A small soft piece closes the pilot nozzle of a toilet fill valve. It rides in a socket under the float lever and is pressed straight onto the nozzle each time the tank is full.

Work from the socket's floor. The socket is 6.0 mm across and 2.1 mm deep, with six ribs that leave a 4.8 mm circle. They should grip the piece without glue. At shut-off the nozzle's tip stands 2.8 mm from the floor, parallel to it. The tip is about 1.8 mm across, with a 1.2 mm hole carrying water at up to 1.03 MPa.

The lever presses with an estimated 6 N, against 1.2 N from the water. The valve may stay shut for weeks and must seal 73,000 times, at 5 to 45 °C. Quantity is 300,000 a year.

The nozzle needs a smooth, soft face and nothing else, so this is a plain disc punched from EPDM sheet. Both faces are alike and it can go in either way up. A mould would add cost and flash for no gain.

It is 3 mm thick: the nozzle then presses 0.2 mm into it at shut-off, enough to follow small errors in the tip. It stands 0.9 mm out of the socket, so the nozzle meets rubber well before the socket's rim comes near.

The diameter is 5.2 mm. The ribs bite 0.2 mm a side, while 0.4 mm remains between the disc and the socket's wall for the rubber they push aside. Without that room the face could bulge. Whether the nozzle's mark deepens over years of pressure is to be tested.

CAD program (OpenSCAD, mm):

```openscad
// Pilot pad.

$fn = 96;

PAD_R = 2.6;
PAD_T = 3;

cylinder(r = PAD_R, h = PAD_T);
```
